This rotating piece drives and carries one roller of a 15 t skate: an 18-tooth pinion of module 3 and 20 degrees, 78 mm away, meshes with it over the first 40 mm from its inner end, and a polyurethane tread, 135 mm in diameter, is moulded on from 43 to 151 mm. Inside it, bearings of 68 mm outside diameter sit at 6 to 54 and 107 to 144 mm, and a loose 46 mm collar with a 51 mm rim, 2.5 mm thick, must stay captive before the first. It takes 37 kN from the floor, 30 kN sideways in turns and 320 N m in steady driving, with short peaks of 750 N m, or 1,500 N m if its partner doesn't share, among grit; 1,600 a year, in a space 155 mm long.

Making gear and core in one piece carries the torque straight into the tread, with no press fit to close the bearing bore. It is turned from hollow 16MnCr5 bar, hobbed and case hardened at the teeth; the bore is ground last to 67.97 mm for a tight fit.

The centre distance gives 34 teeth. At 750 N m the tooth force is 14.7 kN and the flanks bear about 1,380 N/mm² before load factors, under the 1,500 they endure. A load factor above 1.2, common with uneven contact, takes them past that limit, so 750 N m is for short turns, not for steady driving. That takes 320 N m, at which the flanks bear about 900 N/mm², with room for a load factor of 2.7. At 1,500 N m they exceed the limit without any load factor, so that must stay rare.

The core is 92 mm in diameter, below the 94.5 mm tooth roots, so the hob runs out freely. Five grooves, 6 mm wide and 1.5 mm deep, key the tread against side force, and at least 10.5 mm of steel remains.

At the inner end a 46.6 mm lip centres the collar and holds its rim. A circlip groove at the other end retains the bearings.

CAD program (build123d, mm):

```python
"""Roller gear. Gear and roller core in one. It holds both bearings, and the tread is moulded on it."""

import math
from build123d import *

ROLLER_W = 108
CORE_D = 92
KEY_GROOVES, KEY_PITCH, KEY_W, KEY_DEEP = 5, 20, 6, 1.5  # they key the tread to the core against the scrub
MODULE = 3
GEAR_TEETH = 34
BACKLASH = 0.15
GEAR_FACE = 40
GEAR_GAP = 3
GEAR_W = GEAR_FACE + GEAR_GAP
GEAR_L = GEAR_W + ROLLER_W
BEARING_SEAT = 67.97  # 68 N7: the outer rings turn under load
TAPER_W = 48
TAPER_AT = 6
BEARING_W = 38
BEARING_INSET = 0.5
LONG_SPACER = 53
BEARING_AT = TAPER_AT + TAPER_W + LONG_SPACER
CLIP_AT = BEARING_AT + BEARING_W - 2 * BEARING_INSET
CLIP_GROOVE_D = 71
CLIP_GROOVE_W = 2.65
COLLAR_D = 46
LIP_BORE, LIP_T, RECESS_BORE = COLLAR_D + 0.6, 3, 56  # the gear's lip centres it for the axle
LEAD_IN, HUB_FILLET = 0.8, 1
UP = (Align.CENTER, Align.CENTER, Align.MIN)


def polar(radius, angle):
    return radius * math.cos(math.radians(angle)), radius * math.sin(math.radians(angle))


def gear_outline(teeth, module=MODULE, backlash=BACKLASH, over=0.0):
    """Hobbed involute teeth of 20 degrees, the first one along +x."""
    pitch_r, thick = module * teeth / 2, math.pi * module / 2 - backlash
    base, tip, root = pitch_r * math.cos(math.radians(20)), pitch_r + module + over, pitch_r - 1.25 * module
    involute = lambda r: math.degrees(math.tan(math.acos(base / r)) - math.acos(base / r))
    half = lambda r: math.degrees(thick / 2 / pitch_r) + involute(pitch_r) - involute(max(r, base))
    step = 360 / teeth
    start = root + 0.5 * module
    radii = [start + (tip - start) * k / 5 for k in range(6)]
    foot = half(start) + math.degrees(0.4 * module / root)
    knee = (root + 0.13 * module, half(start) + math.degrees(0.12 * module / root))
    with BuildLine() as tooth:
        for s in (-1, 1):
            Spline(*[polar(r, s * half(r)) for r in radii])
            ThreePointArc(polar(start, s * half(start)), polar(knee[0], s * knee[1]), polar(root, s * foot))
        ThreePointArc(polar(tip, -half(tip)), (tip, 0), polar(tip, half(tip)))
        ThreePointArc(polar(root, foot), polar(root, step / 2), polar(root, step - foot))
    with BuildSketch() as outline:
        make_face([edge.rotate(Axis.Z, k * step) for k in range(teeth) for edge in tooth.edges()])
    return outline.sketch


KEY_Z = [ROLLER_W / 2 + KEY_PITCH * (k - KEY_GROOVES // 2) for k in range(KEY_GROOVES)]

with BuildPart() as gear:
    extrude(gear_outline(GEAR_TEETH), amount=GEAR_FACE)
    Cylinder(CORE_D / 2, GEAR_L, align=UP)
    fillet(gear.edges(Select.LAST).filter_by(GeomType.CIRCLE).filter_by_position(Axis.Z, GEAR_FACE - 0.1, GEAR_FACE + 0.1).sort_by(SortBy.LENGTH)[-1], HUB_FILLET)
    with BuildSketch(Plane.XZ):
        with Locations(*[(CORE_D / 2, GEAR_W + z) for z in KEY_Z]):
            Rectangle(2 * KEY_DEEP, KEY_W)
    revolve(axis=Axis.Z, mode=Mode.SUBTRACT)
    for d, z in ((LIP_BORE, 0), (RECESS_BORE, LIP_T), (BEARING_SEAT, TAPER_AT)):
        with Locations((0, 0, z)):
            Cylinder(d / 2, GEAR_L, align=UP, mode=Mode.SUBTRACT)
    chamfer(gear.edges().group_by(Axis.Z)[-1].sort_by(SortBy.RADIUS)[0], LEAD_IN)
    with Locations((0, 0, CLIP_AT)):
        Cylinder(CLIP_GROOVE_D / 2, CLIP_GROOVE_W, align=UP, mode=Mode.SUBTRACT)

result = gear.part
```
